An electric cylinder pushes through a hollow rod, since its drive screw has to disappear inside when the rod comes home. This is the long part of that rod. Distances run rearwards from its front end.
- Front: a rod end with a 14 mm long M24x1 plug and a collar 27.95 mm across.
- Rear: an aluminium piston with a 28 mm pilot bore 15 mm deep, then M27x1 thread; the tube's end seats in it at 196.5 mm, and the pilot bore begins 32 mm before that.
- Outside: a plain bush, 28 mm bore, and a soft wiper, 100 mm strokes at 0.25 m/s.
- Inside: a 20 mm screw, and a plastic support 22.9 mm across that slides on the bore from the rear.
- 5,000 N push and pull.
- The outside meets dust, chips and damp hands.
- 1,500 a year.

Stainless 304 needs no plating to stay smooth under the wiper. I start from drawn tube, turn and thread the ends, hone the bore to 23 mm for the sliding support, and grind and polish the outside to 27.95, which gives the bush 0.05 mm of play.

The wall is then about 2.5 mm. The weakest place is the relief behind the rear thread, 25.6 mm over the 23 mm bore: 99 mm², so 5,000 / 99 = 50 MPa, about a quarter of the yield strength.

The rear thread is 18 mm long and the tube 196.5, so it seats on its end face before its shoulder can touch the piston's thread. The full diameter reaches 14 mm into the pilot and keeps the rod straight. At the front, M24x1 runs 16 mm deep, 2 more than the plug, so the collar always closes on the tube. A 0.3 mm chamfer breaks the front edge.

The model, in OpenSCAD:

```openscad
// Rod tube.

$fn = 96;

EXTENDED = 48;
OVERRUN = 2;  // to the buffer at each end
RIM_EDGE = 0.3;
THREAD_EDGE = 0.7;  // chamfer and relief depth of a thread, in pitches
FINE = 1;
FINE_RELIEF = 2;
FIT = 0.05;
BODY_L = 263;
REAR_L = 34;
STEP_L = 4;
BUFFER_T = 4;
BUFFER_SUNK = 2;
SHOULDER_OUT = 37;
NECK_L = 10;
ROD_D = 28;
COLLAR_L = 2.5;
TUBE_BORE = 23;
TUBE_THREAD = 27;
TUBE_THREAD_L = 18;
PLUG_THREAD = 24;
PLUG_L = 14;
PISTON_L = 83;
TUBE_DEPTH = 32;
REAR_X = BODY_L - REAR_L;
BUFFER_Z = BUFFER_SUNK - STEP_L - BUFFER_T;
PISTON_X = REAR_X + BUFFER_Z - OVERRUN - EXTENDED - PISTON_L;
SHOULDER_X = -SHOULDER_OUT - OVERRUN - EXTENDED;
TUBE_X = SHOULDER_X + NECK_L + COLLAR_L;
TUBE_L = PISTON_X + TUBE_DEPTH - TUBE_X;

function relief_d(d, pitch) = d - 2 * THREAD_EDGE * pitch;

// Revolves a closed profile of [diameter, z] points.
module turn(profile) {
    rotate_extrude()
        polygon([for (p = profile) [p[0] / 2, p[1]]]);
}

module tube() {
    shoulder = TUBE_L - TUBE_THREAD_L;
    rod = ROD_D - FIT;
    relief = relief_d(TUBE_THREAD, FINE);
    turn([
        // rod surface
        [rod - 2 * RIM_EDGE, 0],
        [rod, RIM_EDGE],
        [rod, shoulder],
        // thread relief
        [relief, shoulder],
        [relief, shoulder + FINE_RELIEF],
        // tube thread
        [TUBE_THREAD, shoulder + FINE_RELIEF],
        [TUBE_THREAD, TUBE_L - THREAD_EDGE * FINE],
        [TUBE_THREAD - 2 * THREAD_EDGE * FINE, TUBE_L],
        // bore
        [TUBE_BORE, TUBE_L],
        [TUBE_BORE, PLUG_L + FINE_RELIEF],
        // plug thread
        [PLUG_THREAD, PLUG_L + FINE_RELIEF],
        [PLUG_THREAD, 0],
    ]);
}

tube();
```
